Two fans show side by side in the windscreen of a truck-shaped computer case, which slopes at 41 degrees. Each needs a front plate that holds it and forms the visible screen; 20 are needed a year. Sizes are from the fan's axis.

- Fan: 80 x 80 x 25 mm, 73 g, 76.4 mm bore, holes on a 71.5 mm square for 5 mm self-tapping screws. It blows outward through the plate.
- Behind the plate is an aluminium carrier with an 80.4 mm square window round the fan. Its lower edge is 46 mm down the slope.
- The two fans are 96 mm apart, and side covers begin 48 mm outboard of each axis. The next panel begins 42.2 mm up.
- A hand may push on the screen with 50 N. 10 to 35 °C.

Weight and a push both press this plate onto the carrier behind it, so it can be bonded to the outside with no screws of its own. I laser-cut it from 1.6 mm matt black ABS; an elastic adhesive lets it grow against the aluminium.

Two plates 96 mm wide would fill the 192 mm between the side covers and leave no gap. That is too tight: from 20 to 35 °C each plate grows about 0.1 mm more than the aluminium, and the laser cut can be out by as much again. So the plate is 0.2 mm narrower at each side, 95.6 mm wide, which leaves 0.2 mm beside each cover and 0.4 mm between the plates. It is 88 mm long, from the carrier's lower edge to 0.2 mm below the next panel. Round the window this leaves 7.6 mm of glue face at each side and 5.8 mm at the bottom, but only 1.8 mm at the top. The sides do the holding.

The opening is 78 mm, just over the fan's bore. At the top only 3 mm of plate remains beside it, backed by the fan's flange. Four 5.2 mm holes pass the fan's screws. The plate is symmetrical left to right, so one shape serves both fans.

The model, in build123d:

```python
"""Fan plate."""

from build123d import *

PANEL = 1.6
JOINT_PLAY = 0.2  # at each side, for growth and the laser cut
SCREEN_S = -12
FAN_PLATE_L = 88
FAN_X = 48
FAN_S = 34
FAN_OPENING = 78
FAN_HOLES = 71.5


def oblong(x0, x1, y0, y1):
    return [(x0, y0), (x1, y0), (x1, y1), (x0, y1)]


def plate(outline, t, holes=(), windows=()):
    """holes: (x, y, diameter); windows: (x, y, width, height, corner radius)."""
    with BuildPart() as part:
        with BuildSketch():
            Polygon(*outline, align=None)
            for x, y, d in holes:
                with Locations((x, y)):
                    Circle(d / 2, mode=Mode.SUBTRACT)
            for x, y, w, h, r in windows:
                with Locations((x, y)):
                    RectangleRounded(w, h, r, mode=Mode.SUBTRACT)
        extrude(amount=t, dir=(0, 0, 1))
    return part.part


FAN_CORNERS = [(a * FAN_HOLES / 2, b * FAN_HOLES / 2) for a in (-1, 1) for b in (-1, 1)]


def fan_cutout(x, y):
    return [(x, y, FAN_OPENING)] + [(x + a, y + b, 5.2) for a, b in FAN_CORNERS]


low, half = SCREEN_S - FAN_S, FAN_X - JOINT_PLAY

result = plate(oblong(-half, half, low, low + FAN_PLATE_L), PANEL, fan_cutout(0, 0))
```
